A 6.5 kg bench shaker has a plastic case. A plate under its floor must join feet, case and drive. Positions in mm from mid-case (x right, y rear).
- Case underside: flat, 194 × 252, its middle at (0, 11).
- 3.5 mm screws: 20 mm feet at (±73, −100) and (±73, 122); case floor at (±76, −63) and (±76, 106).
- The drive's legs stand on the plate, with M4 screws at (±57, −6.5) and (±24, 115).
- Screws to be reached from below: in 11.5 mm wells at (±72, −80) and (±52, 116); in 12 mm wells at (85.5, −41) and (85.5, 49).
- A 3 mm belt on pulleys of 50 mm at (−45, 78.5) and 25 mm at (0, 78.5) is changed from below. Its cover takes M3 screws at (−79, 78.5) and (31, 78.5).
- A turning screw head, 7.2 wide, dips 0.3 into the plate at (0, 10.5).
- An M5 drain nipple stands at (−76, 40).
- 1,500 a year.

Feet and drive meet in this plate, so the plastic floor does not have to carry the drive. It is laser-cut from 3 mm galvanised steel: a flat part with many openings needs no tool, and the zinc stands the damp.

At 168 × 244 mm it backs the whole of each foot. Its weakest section, through the belt hatch, keeps about 62 mm of steel. Even if the plate were that narrow all along, with the full 64 N in the middle of the 222 mm between feet, it would bend 64 × 222³ / (48 × 210,000 × 140) = 0.5 mm.

The hatch is a 100 × 56 mm slot, 1.5 mm clear of the belt on the large pulley. The 3 mm thickness gives the cover's M3 screws six turns of thread, so they need no nuts. The drain nipple's M5 thread is also cut in the plate.

Holes of 12 mm clear the case screws, and two 14 mm notches in the right edge clear the others. An 11 mm hole frees the turning screw head and lets stray water out.

CAD program (build123d, mm):

```python
"""Floor plate."""

from build123d import *

FLOOR_PLATE, FLOOR_PLATE_Y = (168, 244, 3), 11  # steel under the floor


def pairs(*places):
    """Each place and its mirror image."""
    return [(side * x, *rest) for x, *rest in places for side in (-1, 1)]


FEET = pairs((73, -100), (73, 122))
FLOOR_SCREWS = pairs((76, -63), (76, 106))
TOWERS = pairs((72, -80), (52, 116))
STACK_Y = 35
DRAIN_OUT = (-76, 40)
THROW, CRANKS = 1.5, [(-45, 45), (0, -23), (45, 45)]  # the drive's crank pins, from (0, STACK_Y); the belt drives the first
SHAFTS = [(x, STACK_Y + y - THROW) for x, y in CRANKS]
LEGS = pairs((57, -6.5), (24, 115))
MOTOR_Y = SHAFTS[0][1]
HATCH = (100, 56)
HATCH_AT = (-24, MOTOR_Y)
COVER_HOLES = pairs((55, 0))
SUPPLY_AT = (85.5, 4)
SUPPLY_HOLES = [(0, -45), (0, 45)]
CUPS = [(SUPPLY_AT[0] + x, SUPPLY_AT[1] + y) for x, y in SUPPLY_HOLES]
COVER_SCREWS = [(HATCH_AT[0] + x, HATCH_AT[1] + y) for x, y in COVER_HOLES]


def prism(size, radius, z, height, taper=0, at=((0, 0),), mode=Mode.ADD):
    """A rounded rectangle, or a circle of that diameter, extruded from z at each place; with taper it narrows on its way."""
    with BuildPart() as one:
        with BuildSketch():
            RectangleRounded(*size[:2], radius) if radius else Circle(size / 2)
        extrude(amount=abs(height))
        if taper:
            draft(one.faces().filter_by(Axis.Z, reverse=True), Plane.XY, taper)
    add([Pos(x, y, z) * Rot(X=180 * (height < 0)) * one.part for x, y in at], mode=mode)


def holes(d, z, depth, at=((0, 0),)):
    prism(d, 0, z, depth, at=at, mode=Mode.SUBTRACT)


def floor_outline():
    with BuildSketch() as outline:
        with Locations((0, FLOOR_PLATE_Y)):
            RectangleRounded(*FLOOR_PLATE[:2], 11)
        with Locations(HATCH_AT):
            SlotOverall(*HATCH, mode=Mode.SUBTRACT)
        for d, places in ((4, FEET + FLOOR_SCREWS), (4.5, LEGS), (12, TOWERS), (14, CUPS), (11, SHAFTS[1:2])):  # the last one drains
            with Locations(*places):
                Circle(d / 2, mode=Mode.SUBTRACT)
    return outline.face()


with BuildPart() as plate:
    extrude(floor_outline(), FLOOR_PLATE[2], dir=(0, 0, 1))
    holes(3, 0, FLOOR_PLATE[2], COVER_SCREWS)
    holes(5, 0, FLOOR_PLATE[2], [DRAIN_OUT])

result = plate.part
```
